Between the two half-shells of a small indoor motor unit, 3,000 a year, one piece fills the gap from z = −8 to 8 mm, holds the motor and joins it to the outside (datum: motor axis; x toward the output, y up). The 32 mm motor points toward −z with a 6 mm boss and M2 threads 12 mm out at 115° and 295°, and reacts 13 mN m; beyond z = −8 come a fixed 2 mm encoder pin at (−8.37, −0.73), the loose end of a 2 mm gear pin at (7.96, −0.82), and a 14 x 9.4 x 1 mm sensor board standing on edge along x, centred at x = −5.8 with its lower face at y = −10.2. The board's optical fork straddles the encoder wheel's rim, and four 0.7 mm leads join the board to the jack from inside the band. A snap-in jack 15 mm high, 12 mm wide and 13.4 mm deep opens at x = −32, y = 1.8, with a catch on each side, and housing screws of 1.7 mm pass at (−16, 12) and (−9.8, −17.2).

Gear mesh depends on where the motor sits relative to two pins, so one moulding centres the motor, holds the encoder pin and steadies the gear pin's loose end. ABS holds these sizes and takes the jack's snap.

The piece is a band with a 1.5 mm floor. The motor's boss sits in a 6.1 mm hole that centres it, while the can has at least 0.6 mm of air all round. Screw holes of 2.3 mm leave the boss in charge. At 24 mm apart, the two screws each see about 0.5 N from the stall torque.

The encoder pin is pressed into a 1.98 mm hole. The gear pin belongs to the shell, so its hole here is 2.14 mm with a lead-in.

Two slotted guides, 0.92 mm wide, grip the 1 mm sensor board without screws, and its four leads pass through a 3 mm hole in the floor. The jack slides into a pocket with 0.22 mm of play at its mouth. Draft takes 0.28 mm off the pocket over its depth, so the last 3 mm pinch the jack by up to 0.06 mm, just as its catches should click. The play at the mouth must grow to 0.4 mm, which leaves 0.12 mm at the inner end. The jack's catches spring into windows in both side walls, and will still bite by 0.35 mm. The band's outside carries small ribs.

The model, in CadQuery:

```python
"""Motor carrier. Grey band with the socket block; its floor carries the motor, the encoder wheel and the sensor board, whose fork keeps that wheel on its pin."""

import math
import cadquery as cq

PITCH = 8
LEAD_IN = 0.3
DRAFT, SHUT_OFF = 0.6, 3  # degrees on walls, and where steel shuts on steel
WALL = 1.2
JACK_W = 12
JACK_H = 15
HUB_X, HUB_Y = 8 * PITCH, -2 * PITCH
DRUM_R = 18
BAND_Z = 8
BELLY_Y = -19.9
BACK_X = -20
BAND_END = 12
CHEEK = [(BACK_X, 1), (BACK_X, -15), (-15, BELLY_Y)]
SOCKET_X, SOCKET_Y, SOCKET_H, SOCKET_BEVEL, SERVO_JACK_L = -32, 1.8, 18.4, (2.5, 1.4), 13.4
BAND_RIBS, BAND_RIB_W, BAND_RIB_H = range(58, 110, 12), 2, 0.3  # degrees round the drum
LONG_SCREWS = [(-16, 12), (-9.8, -17.2)]
EAR_R = 2.5
SCREW_HOLE = 1.9
CARRIER_FLOOR = 1.5
MOTOR_BOSS_D = 6
MOTOR_SCREW_R = 12
MOTOR_SCREW_ANGLE = 115
MOTOR_Z = CARRIER_FLOOR - BAND_Z
CATCH_END = 5
CATCH_L = 6
CATCH_W = 2.6
CATCH_Z = 2.1
PINION, IDLER, WHEEL_1, ENCODER = (10, 0.4, 0.3), (30, 0.4, -0.3), (40, 0.4, -0.3), (32, 0.4, -0.3)
PINION_2, WHEEL_2 = (9, 0.6, 0.35), (27, 0.6, -0.35)
PINION_3, WHEEL_3 = (10, 0.75, 0.35), (20, 0.75, -0.35)
PINION_4, LAST_IDLER, OUTPUT = (10, 0.9, 0.3), (13, 0.9, 0.1), (20, 0.9, -0.1)
PIN_BOSS_D = 4
PIN_TIGHT = 1.98
PIN_LOOSE = 2.14
PIN_LEAD_IN = 0.4
STAGE_1 = (-11.5, -9)
END_PLAY = 0.2
WHEEL_1_Y = -10
ENCODER_ANGLE = 185
SENSOR_BOARD_L = 14
SENSOR_BOARD_T = 1
SENSOR_BOARD_AT = (-5.8, -10.2)
SENSOR_GUIDE_H, SENSOR_GRIP = 2.8, 0.08  # the board is pressed into two slotted guides


def polar(r, angle, about=(0, 0)):
    return about[0] + r * math.cos(math.radians(angle)), about[1] + r * math.sin(math.radians(angle))


def heading(a, b):
    return math.degrees(math.atan2(b[1] - a[1], b[0] - a[0]))


def apex(a, ra, b, rb):
    """The point ra from a and rb from b, left of the way from a to b."""
    d = math.dist(a, b)
    return polar(ra, heading(a, b) + math.degrees(math.acos((ra**2 + d**2 - rb**2) / (2 * ra * d))), a)


def centres(a, b):
    """Centre distance of two gears."""
    return a[1] * ((a[0] + b[0]) / 2 + a[2] + b[2])


LAST_IDLER_AT = (HUB_X - centres(OUTPUT, LAST_IDLER), HUB_Y)
WHEEL_3_AT = (LAST_IDLER_AT[0] - centres(LAST_IDLER, PINION_4), HUB_Y)
WHEEL_2_AT = (WHEEL_3_AT[0] - centres(WHEEL_3, PINION_3), HUB_Y)
WHEEL_1_AT = (WHEEL_2_AT[0] - math.sqrt(centres(WHEEL_2, PINION_2) ** 2 - (WHEEL_1_Y - HUB_Y) ** 2), WHEEL_1_Y)
IDLER_AT = apex((0, 0), centres(PINION, IDLER), WHEEL_1_AT, centres(IDLER, WHEEL_1))
ENCODER_AT = polar(centres(PINION, ENCODER), ENCODER_ANGLE)
MOTOR_SCREWS = [polar(MOTOR_SCREW_R, MOTOR_SCREW_ANGLE + a) for a in (0, 180)]


def lead_ins(points, d, z, way, size=LEAD_IN):
    """Chamfer cutters for the mouths of round holes that open at z, up (1) or down (-1)."""
    return cq.Workplane().newObject(
        [
            cq.Solid.makeCone(d / 2 + size, d / 2 - size, 2 * size, cq.Vector(*at, z), cq.Vector(0, 0, -way))
            for at in points
        ]
    )


def band_zone():
    """Where the carrier's grey band stands between the two shells."""
    end = BAND_END + BAND_Z * math.tan(math.radians(SHUT_OFF))
    return (
        cq.Workplane("XZ")
        .polyline([(-HUB_X, -BAND_Z), (BAND_END, -BAND_Z), (end, 0), (BAND_END, BAND_Z), (-HUB_X, BAND_Z)])
        .close()
        .extrude(HUB_X, both=True)
    )


def bosses(points, d, z0, z1):
    """Drafted bosses, or cores for holes, with their tips at z0 and their roots at z1."""
    h = abs(z1 - z0)
    root_r = d / 2 + h * math.tan(math.radians(DRAFT))
    return cq.Workplane().newObject(
        [cq.Solid.makeCone(d / 2, root_r, h, cq.Vector(*at, z0), cq.Vector(0, 0, z1 - z0)) for at in points]
    )


def carrier_room():
    """The motor's room in the carrier, open toward +x and +z."""
    corners = [
        (BACK_X + WALL, 1),
        (BACK_X + WALL, -14.4),
        (-14.4, BELLY_Y + WALL),
        (DRUM_R, BELLY_Y + WALL),
        (DRUM_R, 1),
    ]
    outline = (
        cq.Sketch()
        .circle(DRUM_R - WALL)
        .polygon([*corners, corners[0]])
        .push([LONG_SCREWS[1]])
        .circle(EAR_R - 0.3, mode="s")
        .reset()
        .clean()
    )
    return (
        cq.Workplane("XY", origin=(0, 0, -BAND_Z - 1))
        .placeSketch(outline)
        .extrude(BAND_Z + 1 - MOTOR_Z, taper=DRAFT)
        .mirror("XY")
    )


def socket_room():
    """Side core for the jack in the socket block."""
    mouth = cq.Workplane("YZ", origin=(SOCKET_X, SOCKET_Y, 0))
    jack = mouth.rect(JACK_H + 0.22, JACK_W + 0.22).extrude(SERVO_JACK_L, taper=DRAFT)
    lead_in = (
        cq.Workplane("YZ", origin=(SOCKET_X, SOCKET_Y, 0))
        .rect(JACK_H + 0.22 + 2 * LEAD_IN, JACK_W + 0.22 + 2 * LEAD_IN)
        .extrude(2 * LEAD_IN, taper=45)
    )
    wires = (
        cq.Workplane("YZ", origin=(SOCKET_X + SERVO_JACK_L, SOCKET_Y, 0))
        .rect(JACK_H - 3, JACK_W - 3)
        .extrude(4.6, taper=DRAFT)
    )
    return jack.union(lead_in).union(wires)


(x, y), (ear_x, ear_y), (bevel_h, bevel_w), top = SENSOR_BOARD_AT, LONG_SCREWS[0], SOCKET_BEVEL, SOCKET_Y + SOCKET_H / 2
boss_z, mouth, slot = STAGE_1[1] + END_PLAY, -BAND_Z - SENSOR_GUIDE_H, (SENSOR_BOARD_T - SENSOR_GRIP) / 2

ear = cq.Sketch().rect(6 + 2 * EAR_R + 0.4, 6 + 2 * EAR_R + 0.4).vertices().fillet(EAR_R).reset()
outline = (
    cq.Sketch()
    .circle(DRUM_R)
    .polygon([*CHEEK, (DRUM_R + 1, BELLY_Y), (DRUM_R + 1, 1), CHEEK[0]])
    .push([(ear_x + 3, ear_y - 3)])
    .face(ear)
    .push([((SOCKET_X - 10) / 2, SOCKET_Y)])
    .rect(-SOCKET_X - 10, SOCKET_H)
    .push([cq.Location(cq.Vector(*polar(DRUM_R, angle), 0), cq.Vector(0, 0, 1), angle) for angle in BAND_RIBS])
    .rect(2 * BAND_RIB_H, BAND_RIB_W)
    .reset()
    .clean()
)
bevel = (
    cq.Workplane("YZ", origin=(SOCKET_X, 0, 0))
    .polyline([(top - bevel_h, BAND_Z), (top, BAND_Z - bevel_w), (top, BAND_Z)])
    .close()
    .extrude(ear_x - EAR_R - 0.2 - SOCKET_X)
)
carrier = (
    cq.Workplane("XY")
    .placeSketch(outline)
    .extrude(BAND_Z, taper=DRAFT)
    .cut(bevel)
    .mirror("XY", union=True)
    .intersect(band_zone())
    .cut(carrier_room())
    .cut(socket_room())
)

for side in (1, -1):  # windows for the jack's catches, which the half-shells cover
    window = (
        cq.Workplane("XY", origin=(SOCKET_X + CATCH_END + CATCH_L / 4, SOCKET_Y - JACK_H / 2 + CATCH_Z, side * BAND_Z))
        .rect(CATCH_L / 2 + 0.3, CATCH_W + 0.5)
        .extrude(-side * BAND_Z / 2)
    )
    carrier = carrier.cut(window)

carrier = carrier.union(bosses([IDLER_AT, ENCODER_AT], PIN_BOSS_D, boss_z, -BAND_Z))

# guides for the sensor board's ends
guides = (
    cq.Workplane("XY", origin=(x, y + SENSOR_BOARD_T / 2, -BAND_Z))
    .pushPoints([(-SENSOR_BOARD_L / 2, 0), (SENSOR_BOARD_L / 2, 0)])
    .rect(2.4, 3.4)
    .extrude(-SENSOR_GUIDE_H)
)
half = [(slot, -BAND_Z), (slot, mouth + LEAD_IN), (slot + LEAD_IN, mouth)]
section = (
    cq.Workplane("YZ", origin=(x, y + SENSOR_BOARD_T / 2, 0))
    .polyline(half + [(-u, z) for u, z in half[::-1]])
    .close()
    .extrude(SENSOR_BOARD_L / 2 + 0.1, both=True)
)
carrier = carrier.union(guides).cut(section)

for points, d in (
    ([(0, 0)], MOTOR_BOSS_D + 0.1),
    (MOTOR_SCREWS, 2.3),
    ([IDLER_AT], PIN_LOOSE),
    ([ENCODER_AT], PIN_TIGHT),
    ([(-16.6, -5)], 3),
):
    carrier = carrier.cut(cq.Workplane("XY", origin=(0, 0, MOTOR_Z)).pushPoints(points).circle(d / 2).extrude(-3))

carrier = (
    carrier.cut(lead_ins([(0, 0)], MOTOR_BOSS_D + 0.1, MOTOR_Z, 1))
    .cut(lead_ins([IDLER_AT], PIN_LOOSE, boss_z, -1, PIN_LEAD_IN))
    .cut(lead_ins([ENCODER_AT], PIN_TIGHT, boss_z, -1))
)
for end in (-1, 1):
    carrier = carrier.cut(bosses(LONG_SCREWS, SCREW_HOLE, 0, end * BAND_Z))

result = carrier
```
